Scrap from a laser cutting table drops through a funnel and has to be wheeled out by one person.

Datum: x from the bed's middle, y from the funnel's middle, z from the floor.
- The funnel's mouth is at z 215 and spans x = ±728, y = ±143.
- The cart leaves to the left, under a skirt whose lower edge is at x = -1500, z 200.
- It passes between feet 800 mm apart.
- Four fixed castors, 72 mm high, go under its floor.
- A hand must reach the cart from outside the skirt.
- Contents: up to 150 kg of steel offcuts and slag, some still hot.
- 240 a year.

Height is the tight dimension. The floor sits at z 72 on its castors and the rim may not touch the skirt at 200, so the walls are 118 mm high and end at z 190.

The pan is 2000 x 520 mm. It covers the funnel's mouth with 114 mm to spare on each long side. Set 250 mm left of centre, its right end is at x = 750, just past the mouth, and its left end at -1250, within arm's reach under the skirt. Each end wall has a 120 x 28 mm hand hole, so it goes in either way round. But fingers in that hole are inside the pan, out of sight, where hot slag and sharp offcuts may lie, and 28 mm is tight for a heat-proof glove. Each machine therefore comes with a hook of 10 mm steel rod, 500 mm long, with a loop for the hand at one end and the last 40 mm of the other bent square. The bent end goes in flat through the hole and is turned down behind the wall, and the hand stays outside the skirt. A full cart is drawn out by this hook, never by hand. The hook is a separate piece and isn't in the model below.

One 3 mm DC01 blank is laser cut and folded up on four sides. The long walls act as beams: 1500 N over 1800 mm between castors gives about 24 MPa. At the corners the folded walls end about 10 mm apart. Left open from floor to rim to save welding, these gaps would let dross, small offcuts up to that size and larger flat ones on edge, some still hot, fall out by the feet of whoever draws the cart. So a 3 mm steel strip, 30 mm wide and 115 mm high, is welded upright across the inside of each corner. The bends take up 6.4 mm at each end of its foot, so its two lower corners are clipped by 7 mm. That leaves holes under 3 mm, which the welds close.

CAD program (CadQuery, mm):

```python
"""Scrap cart. The origin is the middle of its floor's underside, which stands at x = -250, y = 0, z = 72 in the brief."""

import cadquery as cq

THICK_SHEET = 3
CART = (2000, 520)
CART_Z = (72, 190)
STRIP_W, STRIP_CLIP = 30, 7  # strips across the corners, their lower corners clipped to clear the bends
STRIP_IN = 14.5  # from the pan's outsides to a strip's middle; its edges run 0.2 into the walls, as its welds do


def size(span):
    return abs(span[1] - span[0])


def bend_radius(t):
    return t if t < 3 else 1.5 * t


def fold(across, along, depth, t):
    """A folded sheet: a floor with a flange up at either end of x, its length along y."""
    r = bend_radius(t)
    outside = (
        cq.Workplane("XY")
        .box(across, along, depth, centered=(True, True, False))
        .edges("|Y and <Z")
        .fillet(r + t)
    )
    inside = (
        cq.Workplane("XY", origin=(0, 0, t))
        .box(across - 2 * t, along, depth - t, centered=(True, True, False))
        .edges("|Y and <Z")
        .fillet(r)
    )
    return outside.cut(inside)


def pan(w, l, depth, t):
    """A sheet tray w by l, with four flanges folded up."""
    relief = bend_radius(t) + 2 * t
    ends = fold(w, l - 2 * relief, depth, t)
    sides = fold(l, w - 2 * relief, depth, t).rotate((0, 0, 0), (0, 0, 1), 90)
    return ends.union(sides)


part = pan(*CART, size(CART_Z), THICK_SHEET)

half, high = STRIP_W / 2, size(CART_Z) - THICK_SHEET
strip = (
    cq.Workplane("XZ")
    .polyline([(STRIP_CLIP - half, 0), (half - STRIP_CLIP, 0), (half, STRIP_CLIP), (half, high), (-half, high), (-half, STRIP_CLIP)])
    .close()
    .extrude(THICK_SHEET / 2, both=True)
)
for a, b in ((1, 1), (1, -1), (-1, 1), (-1, -1)):  # they keep dross and offcuts in
    part = part.union(
        strip.rotate((0, 0, 0), (0, 0, 1), -45 * a * b)
        .translate((a * (CART[0] / 2 - STRIP_IN), b * (CART[1] / 2 - STRIP_IN), THICK_SHEET))
    )

# hand holes
hand_holes = (
    cq.Workplane("XY", origin=(0, 0, size(CART_Z) - 36))
    .box(2 * CART[0], 120, 28)
    .edges("|X")
    .fillet(12)
)
part = part.cut(hand_holes)

result = part
```
